- Job: join the stator housing to the brake housing of a servo motor and carry the holding brake.
- Both housings have a 121 mm bore and the outline of a cross, 130 mm over arms 83 mm wide, round a 129 mm circle. Each joint takes a 1.5 mm O-ring.
- Four M5 screws pass through at (35.5, 58.5) from the axis and its quarter turns, seen from the rear with x to the right and y up.
- The brake is a round body of 111.94 mm that sits against the rear face. Three M5 screws on a 99 mm circle, at 105°, 225° and 345° from x towards y, reach 9 mm into the plate. Brake torque: 22 N m.
- A 30 mm shaft passes through. During assembly only its front bearing holds it, 162 mm ahead of the plate's middle. The rotor, ending 125 mm behind that bearing, has 1 mm to the stator and must not touch it.
- 6,000 a year.

The plate has to centre three things on one axis: two housings and the brake. It is die-cast in A380 and turned on both sides.

A spigot on each face, 120.96 mm across and 6 mm long, enters its housing and carries the O-ring groove. The rear spigot is bored to 112 mm, so the same ring also centres the brake.

The shaft bore is 30.5 mm. That lets the shaft drop 0.25 mm, which is 0.25 × 125/162 = 0.19 mm at the rotor's end, well inside the 1 mm gap. A 1.5 mm chamfer at the front guides the shaft in.

The front is hollow down to a 4 mm web with six ribs. Three of the ribs carry the bosses for the brake screws, which give the thread the plate's full 11 mm. Each screw position takes 22/(3 × 0.0495) = 148 N from the brake.

CAD program (build123d, mm):

```python
"""Middle plate. Z points rearward from the front joint face at z = 0, with Y up."""

from math import cos, radians, sin, tan
from build123d import *

STOCK = 0.6  # on cast faces that are machined
DRAFT = 1  # outside
CORE_DRAFT = 2.5  # inside
ROOT_R = 0.6  # inside corners of castings
LEAD_IN = 0.5
CLEARANCE = {2: 2.2, 3: 3.4, 4: 4.5, 5: 5.5}
FRAME = 130
BLOCK_W = 83  # each arm of the cross
BARREL_D = 129
EDGE_R = 1
GROOVE_W = 4.5
SIDE_GROOVES = [(12.5, 2), (19.5, 3.5), (26.5, 3.5)]  # off centre, deep
TOP_GROOVES = [(26.5, 3.5)]  # underside the same
PLATE_T = 11
TIE_X, TIE_Y = 35.5, 58.5
TIES = [(TIE_X, TIE_Y), (-TIE_Y, TIE_X), (-TIE_X, -TIE_Y), (TIE_Y, -TIE_X)]
STATOR_SEAT_D = 122
BODY_BORE = 121
SPIGOT_L, SPIGOT_PLAY = 6, 0.04
GLAND_FROM = 1.8
GLAND_W = 2.2
GLAND_DEPTH = 1.2
RIM_BORE, RIM_WALL, WEB_T, RIB_T, BOSS_D = 112, 2.8, 4, 3.5, 9  # inside the end plates
NECK_D = 30
BRAKE_PCD = 99
BRAKE_SCREW_START = 105


def polar(r, angle):
    return r * cos(radians(angle)), r * sin(radians(angle))


def circle_of(d, count, start=0):
    return [polar(d / 2, start + 360 * k / count) for k in range(count)]


def turned(points, angle):
    c, s = polar(1, angle)
    return [(x * c - y * s, x * s + y * c, *rest) for x, y, *rest in points]


def lean(height, angle=CORE_DRAFT):
    return height * tan(radians(angle))


BRAKE_SCREWS = circle_of(BRAKE_PCD, 3, BRAKE_SCREW_START)


def outline(points, plane=Plane.XY):
    """A closed outline through (x, y) or (x, y, corner radius)."""
    with BuildSketch(plane) as sketch:
        area = sum(a[0] * b[1] - b[0] * a[1] for a, b in zip(points, points[1:] + points[:1]))
        Polygon(*[p[:2] for p in (points if area > 0 else points[::-1])], align=None)
        for x, y, radius in (p for p in points if len(p) == 3):
            fillet(sketch.vertices().sort_by_distance((x, y, 0))[0], radius)
    return sketch.sketch


def section(points):
    """The half section (r, z) of a round piece."""
    return outline(points, Plane.XZ)


def boss(d, z0, z1, draft=1.5):
    """A cast boss or core pin, d across at its free end z1."""
    with BuildPart() as part:
        revolve(section([(0, z0), (d / 2 + lean(abs(z1 - z0), draft), z0), (d / 2, z1), (0, z1)]), Axis.Z)
    return part.part


def rib(r0, r1, z0, z1):
    """A cast rib along X, with its free edge at z1."""
    root = RIB_T / 2 + lean(abs(z1 - z0), 1.5)
    with BuildPart() as part:
        extrude(outline([(-root, z0), (root, z0), (RIB_T / 2, z1), (-RIB_T / 2, z1)], Plane.YZ.offset(r0)), r1 - r0, dir=(1, 0, 0))
    return part.part


def inside_corners(part):
    """The sharp edges along which two faces of a piece form a hollow."""
    normals = {}
    for face in part.faces():
        for edge in face.edges():
            normals.setdefault(edge, []).append(face.normal_at(edge @ 0.5))
    return ShapeList(edge for edge, sides in normals.items() if sides[0].cross(sides[-1]).dot(edge % 0.5) < -0.4)


def spigot(bore, face, way):
    """The turned line of a spigot, from its tip to the joint face; way is the side it stands on."""
    r, tip = (bore - SPIGOT_PLAY) / 2, face + way * SPIGOT_L
    near, far, root = face + way * GLAND_FROM, face + way * (GLAND_FROM + GLAND_W), bore / 2 - GLAND_DEPTH
    return [(r - LEAD_IN, tip), (r, tip - way * LEAD_IN), (r, far), (root, far), (root, near), (r, near), (r, face)]


def spigot_cut(bore, face, way):
    """The stock that is turned off a spigot and its joint face."""
    tip = face + way * SPIGOT_L
    return section([(RIM_BORE / 2 - 1, tip + way), (RIM_BORE / 2 - 1, tip), *spigot(bore, face, way), (FRAME, face), (FRAME, tip + way)])


def cast_spigot(bore, face, way, inside):
    tip, root, r = face + way * (SPIGOT_L + STOCK), face + way * STOCK, bore / 2 + STOCK
    return section([(inside - 1, root), (r + lean(SPIGOT_L, DRAFT), root), (r, tip), (inside - 1, tip)])


def body_outline(grooved=False):
    """The cross round a barrel that housings and plates share."""
    with BuildSketch() as sketch:
        Rectangle(FRAME, BLOCK_W)
        Rectangle(BLOCK_W, FRAME)
        Circle(BARREL_D / 2)
        fillet(sketch.vertices(), EDGE_R)
        if grooved:
            for turn, grooves in ((0, SIDE_GROOVES), (90, TOP_GROOVES), (180, SIDE_GROOVES), (270, TOP_GROOVES)):
                for off, deep in grooves:
                    with Locations(*turned([(FRAME / 2, off), (FRAME / 2, -off)], turn)):
                        RectangleRounded(2 * deep, GROOVE_W, 0.5, rotation=turn, mode=Mode.SUBTRACT)
    return sketch.sketch


def lug_pocket(z0, z1, reach):
    """Cores out a corner of the cross, where the housing covers it; open at z0."""
    with BuildPart() as part:
        for z in (z0, z1):
            less = lean(abs(z - z0))
            with BuildSketch(Plane.XY.offset(z)) as pocket:
                Rectangle(FRAME / 2 - 3.6 - less, reach - less, align=Align.MIN)
                Circle(STATOR_SEAT_D / 2 + 1 + less, mode=Mode.SUBTRACT)
                fillet(pocket.vertices(), 1.2 - less)
        loft(ruled=True)
    return part.part


def lug_pockets(z0, z1, reach=BLOCK_W / 2 - 2.5, beside_screw=BLOCK_W / 2 - 2.5):
    pair = lug_pocket(z0, z1, reach), lug_pocket(z0, z1, beside_screw).mirror(Plane.XZ)
    return [pocket.rotate(Axis.Z, 90 * k) for pocket in pair for k in range(4)]


PLATE_PARTING = PLATE_T + STOCK
HOLLOW_R = BODY_BORE / 2 - RIM_WALL
MIDDLE_BORE, MIDDLE_LEAD_IN = NECK_D + 0.5, 1.5  # until the rear shield is on, the shaft's neck rests here and the rotor keeps off the teeth
MIDDLE_MOUTH = [(MIDDLE_BORE / 2 + MIDDLE_LEAD_IN, -STOCK), (MIDDLE_BORE / 2, MIDDLE_LEAD_IN - STOCK)]
BRAKE_SEAT = [(RIM_BORE / 2 + LEAD_IN, PLATE_T + SPIGOT_L), (RIM_BORE / 2, PLATE_T + SPIGOT_L - LEAD_IN), (RIM_BORE / 2, PLATE_T),
              (MIDDLE_BORE / 2 + LEAD_IN, PLATE_T), (MIDDLE_BORE / 2, PLATE_T - LEAD_IN)]


def plate_hollow(hub_d):
    """The room between hub and rim in the front of a plate."""
    top, floor = -SPIGOT_L - 5, PLATE_T - WEB_T
    return section([(hub_d / 2, top), (hub_d / 2 + lean(floor - top), floor, 1.5), (HOLLOW_R - 0.3, floor, 1.5), (HOLLOW_R + 0.3, top)])


def cast_middle_plate():
    """The plate as cast, with stock on the faces that are turned."""
    seat_r, hub_d, back = RIM_BORE / 2 - STOCK, MIDDLE_BORE + 7, PLATE_T + SPIGOT_L + STOCK
    with BuildPart() as part:
        extrude(body_outline().moved(Pos(Z=PLATE_PARTING)), -PLATE_T - 2 * STOCK, taper=DRAFT)
        revolve(cast_spigot(BODY_BORE, 0, -1, RIM_BORE / 2), Axis.Z)
        revolve(cast_spigot(BODY_BORE, PLATE_T, 1, seat_r), Axis.Z)
        revolve(plate_hollow(hub_d), Axis.Z, mode=Mode.SUBTRACT)
        add(lug_pockets(-STOCK, PLATE_T - WEB_T), mode=Mode.SUBTRACT)
        revolve(section([(0, back), (seat_r + 0.1, back), (seat_r - 0.2, PLATE_PARTING), (0, PLATE_PARTING)]), Axis.Z, mode=Mode.SUBTRACT)
        with PolarLocations(0, 6, BRAKE_SCREW_START):
            add(rib(hub_d / 2 - 1, HOLLOW_R + 1, PLATE_T - 1, 1))
        with Locations(*BRAKE_SCREWS):
            add(boss(BOSS_D, PLATE_T - 1, 0))
        add(boss(MIDDLE_BORE - 2 * STOCK - 0.3, -STOCK, PLATE_PARTING), mode=Mode.SUBTRACT)
        fillet(inside_corners(part.part), ROOT_R)
    return part.part


with BuildPart() as part:
    add(cast_middle_plate())
    revolve(spigot_cut(BODY_BORE, 0, -1), Axis.Z, mode=Mode.SUBTRACT)
    revolve(spigot_cut(BODY_BORE, PLATE_T, 1), Axis.Z, mode=Mode.SUBTRACT)
    revolve(section([(0, PLATE_T + SPIGOT_L), *BRAKE_SEAT, *MIDDLE_MOUTH[::-1], (0, -STOCK)]), Axis.Z, mode=Mode.SUBTRACT)
    with Locations(*TIES):
        Hole(CLEARANCE[5] / 2)
    with Locations(*BRAKE_SCREWS):
        Hole(5 / 2)

result = part.part
```
